This block closes the front of four air cylinders, guides their rods and carries the whole unit. 200 a year.

From mounting face and centre line:
- Machine plate: four M5 screws on a 40 mm square.
- Rods: 5.97 mm, on an 18.5 mm square. Each has a bush, 8 mm outside and 10 long, and in front a wiper seal, 10 x 2.8 mm.
- Barrels: 17.46 mm outside, ending at 20.8 mm. Each bears on a flange 17.55 x 0.8 mm; in front of it, a nose 11.6 x 1 mm stands inside a 13 x 1.5 O-ring.
- Tie rods: M5, behind the mounting screws, ending at 15 mm, 1.2 kN each.
- One M5 air fitting per cylinder, left and right.
- Four sensor rails, 8.3 x 6.2 mm, above and below the rods, undersides 19 mm from centre; M2.5 screws at 16.5 mm.

Air to 10 bar, 100 °C. Room: 65 x 60 mm.

At 200 a year the block is milled from 6061 bar, 55 x 52 x 25 mm, and anodised.

The barrel seats are 17.6 mm and leave 0.9 mm between them. No seal groove fits around the barrel, so each seat has a gland in its floor, 1.1 mm deep, which squeezes the 1.5 mm cord by 27%. Barrel seat and bush seat are both bored from the inner face in one set-up, which keeps rod and barrel in line.

The bush ends 15 mm behind the front face. The 2.5 mm air drilling is centred at 16.5 mm, so it clears the bush by 0.25 mm and feeds the space around the rod.

Each mounting hole and tie rod hole share one core drilling, tapped 10 mm deep from the front and 11.5 mm from the rear. The rail slots are 7 mm deep and leave 0.95 mm over the barrel seats.

The part in build123d (millimetres):

```python
"""Front block. z = 0 is the front face."""

import math
from build123d import *

PITCH = 18.5  # two by two
WIDTH, HEIGHT, BEVEL = 55, 52, 5.5
SLOT_W, SLOT_DEPTH = 8.5, 7  # take the sensor rails
EDGE, LEAD_IN = 0.2, 0.3  # broken edges; chamfers of seats and seal lips
SEAT_D, SEAT_DEPTH = 17.6, 5  # centres an end ring's flange and clears the drawn barrel; a block's four are equal within 0.01
GLAND_D, GLAND_DEPTH = 15.8, 1.1  # in each seat's floor; holds the face seal by its rim
AIR_D = 2.5  # air drillings
PORT_D, PORT_PITCH, PORT_TAPPED, PORT_DRILLED = 5, 0.8, 6, 8.5  # M5 air ports
TIE_SQUARE = 40
FRONT_L = 25
FRONT_PORT_AT = 16.5  # from the front face, level with each rod
SEAL_LIP_D, SEAL_LIP_L = 8.5, 1  # keeps the rod seal in
SEAL_GROOVE_D, SEAL_GROOVE_L = 10, 3
WEB_D, WEB_L = 6.5, 1  # between rod seal and bush
TIE_TAPPED = 11.5
MOUNT_D, MOUNT_PITCH, MOUNT_TAPPED = 5, 0.8, 10  # M5 mounting holes in line with the tie rods
RAIL_TAPPED, RAIL_DRILLED = 4.1, 4.8
BUSH_SEAT_D = 8
TIE_THREAD = 5
TIE_PITCH = 0.8
NOTCH_AT = 16.5
RAIL_SCREW = 2.5
RAIL_SCREW_PITCH = 0.45
MID = HEIGHT / 2
BUSH_AT = SEAL_LIP_L + SEAL_GROOVE_L + WEB_L
RAIL_SEAT = MID - SLOT_DEPTH
CORNERS = [(-1, 1), (1, 1), (1, -1), (-1, -1)]  # signs of x and y, once round the square
AXES = [(s * PITCH / 2, t * PITCH / 2) for s, t in CORNERS]
TIES = [(s * TIE_SQUARE / 2, t * TIE_SQUARE / 2) for s, t in CORNERS]


def half_section(points):
    """A sketch of (diameter, z) points, to be revolved about z."""
    with BuildSketch(Plane.XZ) as section:
        Polygon(*[(d / 2, z) for d, z in points], align=None)
    return section.sketch


def drilling(d, depth, point=True):
    """A drilled hole from z = 0 down, with a point of 118 degrees or a flat floor."""
    tip = d / 2 / math.tan(math.radians(59)) if point else 0
    with BuildPart(mode=Mode.PRIVATE) as hole:
        revolve(half_section([(0, 0), (d, 0), (d, -depth), (0, -depth - tip)]), Axis.Z)
    return hole.part


def tapping(d, pitch, tapped, drilled, point=True):
    """A tapped hole from z = 0 down, with a countersunk mouth."""
    with BuildPart(mode=Mode.PRIVATE) as hole:
        add(drilling(d - pitch, drilled, point))
        revolve(half_section([(0, 0), (d + 2 * EDGE, 0), (d, -EDGE), (d, -tapped), (0, -tapped)]), Axis.Z)
    return hole.part


def barrel_seat():
    """The seat with its lead-in, and the face seal's gland, from z = 0 down."""
    floor = SEAT_DEPTH + GLAND_DEPTH
    with BuildPart(mode=Mode.PRIVATE) as seat:
        revolve(half_section([(0, 0), (SEAT_D + 2 * LEAD_IN, 0), (SEAT_D, -LEAD_IN), (SEAT_D, -SEAT_DEPTH),
                              (GLAND_D, -SEAT_DEPTH), (GLAND_D, -floor), (0, -floor)]), Axis.Z)
    return seat.part


def block_outline():
    with BuildSketch() as outline:
        Rectangle(WIDTH, HEIGHT)
        chamfer(outline.vertices(), BEVEL)
    return outline.sketch


def rail_slots():
    with BuildSketch() as slots:
        with GridLocations(PITCH, HEIGHT, 2, 2):
            Rectangle(SLOT_W, 2 * SLOT_DEPTH)
            RegularPolygon(SLOT_W / 2 + EDGE, 4)  # breaks the slot's edges
    return slots.sketch


with BuildPart() as block:
    extrude(block_outline(), FRONT_L)
    chamfer(block.faces().filter_by(Axis.Z).edges(), EDGE)
    extrude(rail_slots(), FRONT_L, mode=Mode.SUBTRACT)
    with Locations(*[(x, y, FRONT_L) for x, y in AXES]):
        add(barrel_seat(), mode=Mode.SUBTRACT)
    with BuildPart(mode=Mode.PRIVATE) as rod_way:  # seal lip and groove, web, bush seat
        web, floor = SEAL_LIP_L + SEAL_GROOVE_L, FRONT_L - SEAT_DEPTH - GLAND_DEPTH
        revolve(half_section([(0, 0), (SEAL_LIP_D + 2 * LEAD_IN, 0), (SEAL_LIP_D, LEAD_IN), (SEAL_LIP_D, SEAL_LIP_L), (SEAL_GROOVE_D, SEAL_LIP_L),
                              (SEAL_GROOVE_D, web), (WEB_D, web), (WEB_D, BUSH_AT), (BUSH_SEAT_D, BUSH_AT), (BUSH_SEAT_D, floor - LEAD_IN),
                              (BUSH_SEAT_D + 2 * LEAD_IN, floor), (0, floor)]), Axis.Z)
    with Locations(*AXES):
        add(rod_way.part, mode=Mode.SUBTRACT)
    with Locations(*[(x, y, FRONT_L) for x, y in TIES]):
        add(tapping(TIE_THREAD, TIE_PITCH, TIE_TAPPED, FRONT_L), mode=Mode.SUBTRACT)
    with Locations(*[Plane((x, y, 0), z_dir=(0, 0, -1)) for x, y in TIES]):
        add(tapping(MOUNT_D, MOUNT_PITCH, MOUNT_TAPPED, MOUNT_TAPPED + 1), mode=Mode.SUBTRACT)
    with Locations(*[Plane((s * WIDTH / 2, t * PITCH / 2, FRONT_PORT_AT), z_dir=(s, 0, 0)) for s, t in CORNERS]):
        add(tapping(PORT_D, PORT_PITCH, PORT_TAPPED, PORT_DRILLED), mode=Mode.SUBTRACT)
        add(drilling(AIR_D, (WIDTH - PITCH) / 2), mode=Mode.SUBTRACT)
    with Locations(*[Plane((s * PITCH / 2, t * RAIL_SEAT, NOTCH_AT), z_dir=(0, t, 0)) for s, t in CORNERS]):
        add(tapping(RAIL_SCREW, RAIL_SCREW_PITCH, RAIL_TAPPED, RAIL_DRILLED, point=False), mode=Mode.SUBTRACT)

result = block.part
```
